Four of these hold up a 100 kg drone, each leaning 20° outward from body to skid. Distances run along its axis from the lower end.

- Skid fitting: a bore of 30.4 mm, 36 mm deep to a shoulder at 0. A 3 mm spring pin crosses at 18 mm, in the plane of the lean.
- Cross-tube clamp: bore 30.2 mm, from 380 to 436 mm; the cross tube's axis meets the part's at 400 mm. The part slides through it in assembly.
- Body socket: bore 29.8 mm, 41.3 mm deep, with its shoulder at 760 mm. An M4 bolt crosses 33.3 mm below that, square to the lean.
- Load: a landing at 1 m/s pushes up at the skid's axis with about 2.5 kN, 144 mm outside the cross-tube clamp. No lasting bend is allowed.
- Wet grass, grit.
- 800 a year.

The landing sets the alloy. At the clamp 2.5 kN × 144 mm gives 360 N m. A tube of 30 × 1.5 mm has a section modulus of 912 mm³, so it sees 395 MPa. 7075-T6 yields at about 503; 6061-T6, at 276, would stay bent.

Stock tube of 30 mm slides through the 30.2 mm clamp even when painted, so it is only sawn to 760 mm, drilled and ground at the top. There it is reduced to 29.75 mm for the socket's closer bore. The ground length goes 1 mm past the socket's mouth and then runs out over 4 mm, without a sharp step.

A 4.5 mm hole takes the bolt, 33.3 mm from the top. It lies on the neutral line of the bending, where it costs little strength. The spring pin's 3 mm hole is 18 mm from the bottom, at right angles to it.

CAD program (CadQuery, mm):

```python
"""Leg."""

import math
import cadquery as cq

AXIS_Z = 797  # height of the arms in flight
PLATE = 2
CLEAR = {3: 3.4, 4: 4.5, 5: 5.5}  # clearance holes
SEAT_CUT, SEAT_PLAY, RUN_OUT = 0.2, 0.05, 4  # the body socket's bore is so much under the tube's size; the tube's top is ground to this play in it, and runs out over this length
GEAR_D, GEAR_WALL = 30, 1.5
LEG_L = 760
SPLAY = 20
BOOT_D = 50
SKID_Z = BOOT_D / 2
ROOT_H = 54
TEE_SEAT = 22
TEE_PIN_D = 3
SKID_BRANCH = 58
SOCKET_L = 50
SOCKET_BOLT = 42
FLOOR_Z = AXIS_Z - ROOT_H / 2 - PLATE


def cos(a):
    return math.cos(math.radians(a))


def ground_end(d, end, mouth):
    """(radius, z) along the end of a tube that is ground for its seat; it runs out softly, past the seat's mouth."""
    radius, way = (d - SEAT_CUT - SEAT_PLAY) / 2, math.copysign(1, mouth - end)
    return [(radius, end), (radius, mouth + way), (d / 2, mouth + way * (1 + RUN_OUT))]


def tee_pin(branch):
    """From where a tee's axes cross to the pin in its branch."""
    return (TEE_SEAT + branch) / 2


LEG_TOP = (FLOOR_Z - SKID_Z) / cos(SPLAY) - TEE_SEAT - LEG_L  # from the floor plate down to the leg's end
LEG_GROUND = ground_end(GEAR_D, LEG_L, LEG_L + LEG_TOP - SOCKET_L)
LEG_HOLES = [("XZ", LEG_L + LEG_TOP - SOCKET_BOLT, CLEAR[4]), ("YZ", tee_pin(SKID_BRANCH) - TEE_SEAT, TEE_PIN_D)]
d = GEAR_D
wall = GEAR_WALL
length = LEG_L
holes = LEG_HOLES
ground = LEG_GROUND

part = (
    cq.Workplane("XZ")
    .polyline([(d / 2 - wall, 0), (d / 2, 0), *reversed(ground), (d / 2 - wall, length)])
    .close()
    .revolve(360, (0, 0), (0, 1))
)
for plane, z, hole in holes:
    part = part.cut(cq.Workplane(plane).center(0, z).circle(hole / 2).extrude(d, both=True))

result = part
```
